- This is the top or bottom plate of a cross beam that ties a rail cart's two girders together and carries its deck.
- The girders' flange edges stand 605 mm either side of the cart's middle. Their top flange is 20 thick, and its upper face is level with the beam's, under the deck.
- Two upright plates, 12 thick, stand 50 either side of the beam's middle. At the top they also run on beneath the girder's flange.
- The beam is 501 deep over both its plates.
- Beams follow each other at 455 mm, and a welder must work between them.
- Worst bending moment: 23 kN m, from half a 24 t load.
- Seven beams to a cart, 60 carts a year: 840 plates.

Top and bottom can be one plain rectangle, 1,210 x 160 x 20 mm, laser-cut from S235. Its length fills the gap between the girders' flanges.

The thickness comes from the neighbour, not from stress. At 20 mm the underside of the top plate is level with that of the girder's flange, so the upright plates need no step where they pass below both. The bending force is 23 kN m / 0.481 m = 48 kN, which is only 15 MPa on 160 x 20.

The width of 160 leaves 24 mm outside each upright for the fillet weld. Between one beam's flange and the next, 295 mm stay open for the torch.

CAD program (build123d, mm):

```python
"""Cross flange."""

from math import hypot
from build123d import *

TRACK = 750
GIRDER_W = 290
GIRDER_IN = TRACK - GIRDER_W / 2
BEAM_W = 160
BEAM_T = 20


def broken(corners):
    """Corners (x, y), (x, y, radius) or (x, y, -chamfer), with each chamfer worked out."""
    points = []
    for k, corner in enumerate(corners):
        if len(corner) == 3 and corner[2] < 0:
            for other in (corners[k - 1], corners[(k + 1) % len(corners)]):
                share = -corner[2] / hypot(other[0] - corner[0], other[1] - corner[1])
                points.append((corner[0] + (other[0] - corner[0]) * share, corner[1] + (other[1] - corner[1]) * share))
        else:
            points.append(corner)
    return points


def outline(corners, plane=Plane.XY):
    points = broken(corners)
    with BuildSketch(plane) as sketch:
        Polygon(*[p[:2] for p in points], align=None)
        for x, y, radius in (p for p in points if len(p) == 3):
            fillet(sketch.vertices().sort_by_distance((x, y, 0))[0], radius)
    return sketch.sketch


def oblong(length, width, radius=None):
    return [(x * length / 2, y * width / 2, *([radius] if radius else [])) for x, y in ((1, -1), (1, 1), (-1, 1), (-1, -1))]


corners = oblong(BEAM_W, 2 * GIRDER_IN)
thickness = BEAM_T
plane = Plane.XY
holes = ()

with BuildPart() as part:
    extrude(outline(corners, plane), thickness / 2, both=True)
    for x, y, d in holes:
        with Locations(plane.from_local_coords((x, y))):
            Hole(d / 2)

result = part.part
```
